- Takes up to 30 W from a power module into the floor of a closed aluminium box, and carries the drive's boards. The boards are built up on it outside the box.
- Datum: middle of the board stack's rear edge, on the floor; x forward, y across, mm.
- Box: rails 40.8 apart; mouth at x 86. The stack slides in from the rear, 1 mm above the floor, until a 3 mm pin at (4, 0), standing out 2 below, meets its stop.
- Floor screws: M4 from below at (20, ±16) and (68, ±16), reaching 5.2 above the floor.
- Module: base 64 × 26, M3 screws at (17, 0) and (71, 0).
- Standoffs: M3 studs 5 long at (4, ±16.5), (52, ±16.5) and (73.5, 16.75).
- Earth wire: M4 at (80.5, −9).
- 3,000 a year.

A flat bar of 6063-T6 conducts well and comes with the right section, so it is only sawn to length, drilled, tapped and reamed. It stays bare, since paint would hinder both the heat and the earth contact.

At 85 × 40 mm it has twice the area of the module's base, which nearly halves the heat flow per area of the paste below. The width leaves 0.4 mm to each rail, and the length stops 1 mm inside the box's mouth.

The thickness is 6 mm. The floor screws reach 5.2 mm into it and stay below the top face; the studs need 5 mm. The bar itself costs little temperature: 30 W × 0.006 m / (200 W/mK × 0.00166 m²) is about 0.5 K under the module.

All holes go straight through, so chips fall out and one holding is enough. The pin's hole is reamed to 2.98 mm for a press fit.

CAD program (CadQuery, mm):

```python
"""Heat spreader."""

import cadquery as cq

DOWEL_D = 3
DOWEL_GRIP = 0.02
SPREADER = (85, 40, 6)
POST_Y = 16.5
POST_X = (4, 52)
POSTS = [(x, s * POST_Y) for x in POST_X for s in (1, -1)]
FLOOR_SCREWS = [(x, s * 16) for x in (20, 68) for s in (1, -1)]
BOND_SCREW = (80.5, -9)
STOP_PIN = (4, 0)
MODULE_X = 44
MODULE_SCREWS = 54
TERMINALS = {"DC+": (24, 3, (-15, -15)), "DC-": (9.5, 4, (-20, 0))}  # the power board's two bus terminals; only the first number, the place across, is used here
SUPPORT = (73.5, (TERMINALS["DC+"][0] + TERMINALS["DC-"][0]) / 2)  # a nylon standoff holds the board between the terminals


def module_screws():
    return [(MODULE_X + s * MODULE_SCREWS / 2, 0) for s in (1, -1)]


result = (
    cq.Workplane("XY")
    .box(*SPREADER, centered=(False, True, False))
    .faces(">Z")
    .workplane(origin=(0, 0, 0))
    .pushPoints([*POSTS, SUPPORT, *module_screws()])
    .hole(3)
    .faces(">Z")
    .workplane(origin=(0, 0, 0))
    .pushPoints([*FLOOR_SCREWS, BOND_SCREW])
    .hole(4)
    .faces(">Z")
    .workplane(origin=(0, 0, 0))
    .pushPoints([STOP_PIN])
    .hole(DOWEL_D - DOWEL_GRIP)
)
```
